This part is the backbone of a walking exoskeleton's pelvis. Heights are from the hip hinge line, widths from the wearer's midline.
- Two slide bars, 69.9 mm high and 14 thick, lie behind it at height 116, on a 2 mm slide sheet. Their inner ends stand at ±4 and move out to ±84.
- Two M8 screws clamp each bar, at ±128, heights 98 and 134.
- Retaining strips 13 mm wide border the bars, on M4 screws at ±26, ±78 and ±130, heights 74.5 and 157.5.
- Back box: M5 at ±58, heights 46 and 232. Belt: M5 at ±36, heights 168 and 226.
- Handle brackets behind: M6 threads at ±85, heights 227 and 241. Their screws come from the wearer's side, where their heads must lie flush.
- Either bar brings 180 Nm in the plate's plane; the handle pulls 1,200 N up or 600 N rearward. Its grip lies 112 mm behind the plate's front face, at height 326.
- 30 a year, indoors.

The bars set the channel's hardest case: drawn right out, they must still pass 180 Nm into the plate. At 284 mm wide, the plate keeps 58 mm of each bar. If the clamps slip and the strips give, the bar's edges press with about 180 / 0.039 = 4.6 kN at each end, on channel walls that overlap the bar by 4 mm. That peaks near 80 MPa, which 6061 takes easily.

So I mill it from 15 mm plate in one set-up and drill and tap it in a jig. The channel is 6 mm deep for bar and slide sheet, and 70.4 high, 0.5 more than the bars. Its 9 mm floor gives the M8 clamps just over one diameter of thread.

Only this band needs full thickness. The stem below, 144 wide, and the yoke above, 196 wide, are cut down to 8 mm, and three windows take out more weight. The handle sets the yoke's hardest case: its upward pull acts 108 mm behind the yoke's middle, and bends it with 1,200 × 0.108 = 130 Nm. Beside the 96 mm window 100 mm of width is left, so that gives 130,000 / (100 × 8² / 6) = 122 MPa, about half the 240 MPa at which 6061-T6 yields. The rearward pull gives less, 600 × 0.146 = 88 Nm at the window's lower edge. The bracket screws are countersunk from the wearer's side.

The part in CadQuery (millimetres):

```python
"""Back plate. With a channel for the two width bars, and a yoke for the handle"""

import cadquery as cq

LEFT, RIGHT = 1, -1
CLEAR = {3: 3.4, 4: 4.5, 5: 5.5, 6: 6.6, 8: 9.0}
SINK = 2.24  # ISO 10642 head, in diameters
PLAY = 0.1
BACK_Y, BACK_T, BACK_W, BACK_STEM, BACK_YOKE = 114, 15, 284, (144, 36, 250, 8), 196
RAIL_Z = 116
RAIL_H = 70
RAIL_SUNK = 4
CHANNEL_LINER = 2
GIB_W = 13
GIB_PITCH = 52
CLAMP_X = 128
CLAMP_ROWS = (-18, 18)
BOX_TOP = 256
BOX_FEET = [(x, z) for x in (-58, 58) for z in (46, 232)]
HANDLE_W = 170
STAY_ROWS = (227, 241)
BELT_SCREWS = [(x, z) for x in (-36, 36) for z in (168, 226)]
FRONT = cq.Workplane("XZ", origin=(0, BACK_Y, 0))
REAR = cq.Workplane("XZ", origin=(0, BACK_Y + BACK_T, 0))

CLAMP_SCREWS = [(side * CLAMP_X, RAIL_Z + z) for side in (LEFT, RIGHT) for z in CLAMP_ROWS]
GIB_SCREWS = [((k - 2.5) * GIB_PITCH, (RAIL_H + GIB_W) / 2) for k in range(6)]
GIB_THREADS = [(x, RAIL_Z + k * y) for x, y in GIB_SCREWS for k in (1, -1)]
STAY_SCREWS = [(x, z) for x in (-HANDLE_W / 2, HANDLE_W / 2) for z in STAY_ROWS]
RAIL_WINDOW = (-78, 78, RAIL_Z - 22, RAIL_Z + 22, 8)

w, stem, yoke = BACK_W / 2, BACK_STEM[0] / 2, BACK_YOKE / 2
low, high = RAIL_Z - RAIL_H / 2 - GIB_W, RAIL_Z + RAIL_H / 2 + GIB_W
flank = [(stem, BACK_STEM[1]), (stem, low), (w, low), (w, high), (yoke, high), (yoke, BACK_STEM[2])]

plate = (
    cq.Workplane("XZ", origin=(0, BACK_Y, 0))
    .polyline(flank + [(-x, z) for x, z in flank[::-1]])
    .close()
    .extrude(-BACK_T)
)
# inner corners, then the outer ones, then the foot of the stem
plate = plate.edges("|Y and (not (>X or <X or >Z or <Z))").fillet(12)
plate = plate.edges("|Y and (>X or <X or >Z)").fillet(4)
plate = plate.edges("|Y and <Z").fillet(10)

# thin stem and yoke
for z0, z1 in ((0, low), (high, BOX_TOP)):
    plate = (
        plate.copyWorkplane(REAR)
        .center(0, (z0 + z1) / 2)
        .rect(BACK_W, z1 - z0)
        .cutBlind(BACK_T - BACK_STEM[3])
    )

# channel for the width bars
plate = (
    plate.copyWorkplane(REAR)
    .center(0, RAIL_Z)
    .rect(2 * BACK_W, RAIL_H + 4 * PLAY)
    .cutBlind(RAIL_SUNK + CHANNEL_LINER)
)

for x0, x1, z0, z1, r in (RAIL_WINDOW, (-48, 48, 180, 214, 8), (-44, 44, 44, 61, 8)):
    window = cq.Sketch().rect(x1 - x0, z1 - z0).vertices().fillet(r)
    plate = (
        plate.copyWorkplane(FRONT)
        .center((x0 + x1) / 2, (z0 + z1) / 2)
        .placeSketch(window)
        .cutBlind(-BACK_T)
    )

plate = plate.copyWorkplane(FRONT).pushPoints(CLAMP_SCREWS).hole(8)
plate = plate.copyWorkplane(FRONT).pushPoints(BOX_FEET + BELT_SCREWS).hole(5)
plate = plate.copyWorkplane(FRONT).pushPoints(GIB_THREADS).hole(4)
# Clearance holes for ISO 10642 heads flush with the front
plate = plate.copyWorkplane(FRONT).pushPoints(STAY_SCREWS).cskHole(CLEAR[6], SINK * 6, 90)

result = plate
```
